This is the beam of a 3 m crane arm, swung by hand, with a trolley running inside it. Distances count outward from the swing axis, heights from the beam's underside.

- Root: side plates 70 mm apart out to 315 mm, a roof at 110 mm; M12 cross bolts in 20 mm sleeves at 132 and 266 mm, 55 mm up.
- Trolley: 29 mm wide where it enters from below. Wheels 54 x 12 mm, inner faces 34 mm apart, axles 59 mm long and 54 mm up. Guide rollers: 31 mm at the entry, 61.6 mm at 64 to 74 mm height.
- Cable carriers: three in the same channel, between the trolley and the bolt at 266 mm, where they park. Each is 76 mm long, 31 mm wide at the entry, 54 mm across its wheels, and reaches 82 mm up.
- Brace: at 2,575 mm on top, a 25 mm plug and two M10 screws 80 mm apart into 20 x 10 mm bars. It pulls at a pin 143 mm up.
- Stops: M12 sleeved bolt at 2,962 mm; block under the top, M8 screws at 424 and 448 mm.
- End cover: two M5 screws, 34 mm apart, 96 mm up.

The trolley weighs 1.16 kN loaded; the brace pulls up to 11 kN. 100 a year.

The operator swings this beam, so mass counts, and the trolley needs the same channel all along. An aluminium extrusion gives both: 6063-T6, 110 x 69.6 mm, 6.3 kg/m.

The 32 mm slot leaves the lower rollers 1 mm of play. Ledges 27 mm deep carry the wheels, and the 62.6 x 56 mm channel clears wheels and axles. Webs are only 3.5 mm, because the ledges and the thick top do the bending work. Between root and brace the trolley causes 1.16 x 2.26 / 4 = 0.66 kN m, about 12 MPa. The brace pulls 79 mm above the beam's centroid, which adds up to 11 x 0.079 = 0.87 kN m, about 16 MPa. Together that is at most 28 MPa; 6063-T6 yields at 160 MPa or more.

A T-slot on top takes the brace's bars. A 25.5 mm hole through the top flange receives its plug, so the pull does not rely on friction in the slot. The cross holes are 20.5 mm for the sleeves. The profile also has two slots in each side.

The profile is sawn to 2,940 mm, drilled and tapped for the end cover. The stop's screw heads drop through 15 mm openings onto the top slot's floor.

The part in FreeCAD (millimetres):

```python
"""Rail. Drawn from its outer end, 2,982 mm from the swing axis, with x running back toward that axis and z = 0 on the underside.
RAIL_TIP, RAIL_BOLTS and BRACE_TIP give x from the swing axis, negative outward."""

import FreeCAD as App
import Part
from FreeCAD import Vector

PITCH = {2: 0.4, 3: 0.5, 4: 0.7, 5: 0.8, 6: 1, 8: 1.25, 10: 1.5, 12: 1.75, 16: 2}
CLEAR = {3: 3.4, 4: 4.5, 5: 5.5, 6: 6.6, 8: 9, 10: 11, 12: 13, 16: 18}
THREAD_DEPTH = {2: 7, 3: 8, 4: 10, 5: 12, 6: 13, 8: 22, 12: 43, 16: 34}  # of blind holes
COUNTERBORE = {3: (6.5, 7), 6: (11, 7), 8: (15, 8.5)}  # diameter, depth
UPRIGHT_W = 70
RAIL_W = UPRIGHT_W - 0.4
RAIL_H = 110
RAIL_L = 2940
RAIL_ROOT = -42
RAIL_WALL, RAIL_SLOT, RAIL_LIP = 3.5, 32, 27
SIDE_SLOT = (14, 8, 3.5, 16, 11)  # from the edge, opening, lip, width, depth
TOP_SLOT = (10.6, 4.5, 21, 19)  # opening, lip, width, depth
RAIL_CAP_SCREWS = ((-17, 96), (17, 96))
RAIL_BOLTS = (-2962, -266, -132)  # trolley's end stop, carriers' end stop, root
SLEEVE_D = 20
SLEEVE_HOLE = 20.5
STOP_SCREWS = (36, 60)
INNER_BUFFER = (25, 40, 8, 12)
BRACE_TIP = (-2575, 3143)
FOOT_PLUG_HOLE = 25.5
RAIL_TIP = RAIL_ROOT - RAIL_L
CARRIER_L = 76
CARRIER_SPARE = 20
CHANNEL_W, CHANNEL_TOP = RAIL_W - 2 * RAIL_WALL, RAIL_H - RAIL_LIP
INNER_STOP = RAIL_BOLTS[1] - SLEEVE_D / 2 - 3 * CARRIER_L - CARRIER_SPARE
STOP_BLOCK_X = INNER_STOP + INNER_BUFFER[1]
RIGHT = Vector(1, 0, 0)
BACK = Vector(0, 1, 0)
SIDES = (-1, 1)


def between(y0, y1, z0, z1):
    """A bar as long as the rail, by the edges of its section."""
    return Part.makeBox(RAIL_L, abs(y1 - y0), abs(z1 - z0), Vector(0, min(y0, y1), min(z0, z1)))


def tap_drill(d):
    return round(d - PITCH[d] + 0.01, 1)


def tapped_hole(d, place, axis):
    """A blind thread going in from place along axis; its core hole runs two pitches further."""
    core, depth, floor = tap_drill(d), THREAD_DEPTH[d], THREAD_DEPTH[d] + 2 * PITCH[d]
    thread = Part.makeCylinder(d / 2, depth, place, axis)
    drill = Part.makeCylinder(core / 2, floor, place, axis)
    tip = Part.makeCone(core / 2, 0, 0.3 * core, place + axis * floor, axis)
    return thread.multiFuse([drill, tip]).removeSplitter()


edge, opening, lip, width, depth = SIDE_SLOT
slots = [
    between(-CHANNEL_W / 2, CHANNEL_W / 2, RAIL_LIP, CHANNEL_TOP),
    between(-RAIL_SLOT / 2, RAIL_SLOT / 2, 0, RAIL_LIP),
]
for s in SIDES:
    for z in (edge, RAIL_H - edge):
        slots.append(between(s * RAIL_W / 2, s * (RAIL_W / 2 - lip), z - opening / 2, z + opening / 2))
        slots.append(between(s * (RAIL_W / 2 - lip), s * (RAIL_W / 2 - depth), z - width / 2, z + width / 2))
slots.append(between(-TOP_SLOT[0] / 2, TOP_SLOT[0] / 2, RAIL_H - TOP_SLOT[1], RAIL_H))
slots.append(between(-TOP_SLOT[2] / 2, TOP_SLOT[2] / 2, RAIL_H - TOP_SLOT[3], RAIL_H - TOP_SLOT[1]))

rail = between(-RAIL_W / 2, RAIL_W / 2, 0, RAIL_H)
for slot in slots:
    rail = rail.cut(slot)
rail = rail.removeSplitter()
rail = rail.makeFillet(0.8, [e for e in rail.Edges if e.Length > RAIL_L - 1])

holes = []
for x in RAIL_BOLTS:
    holes.append(Part.makeCylinder(SLEEVE_HOLE / 2, RAIL_W + 2, Vector(x - RAIL_TIP, -RAIL_W / 2 - 1, RAIL_H / 2), BACK))
for x in STOP_SCREWS:
    x += STOP_BLOCK_X - RAIL_TIP
    bore_d, bore_depth = COUNTERBORE[8]
    holes.append(Part.makeCylinder(CLEAR[8] / 2, RAIL_LIP + 1, Vector(x, 0, CHANNEL_TOP - 1)))
    holes.append(Part.makeCylinder(bore_d / 2, bore_depth + 1, Vector(x, 0, RAIL_H - bore_depth)))
for y, z in RAIL_CAP_SCREWS:
    holes.append(tapped_hole(5, Vector(0, y, z), RIGHT))
holes.append(Part.makeCylinder(FOOT_PLUG_HOLE / 2, RAIL_LIP + 2, Vector(BRACE_TIP[0] - RAIL_TIP, 0, CHANNEL_TOP - 1)))
for hole in holes:
    rail = rail.cut(hole)

result = rail.removeSplitter()
Part.show(result)
```
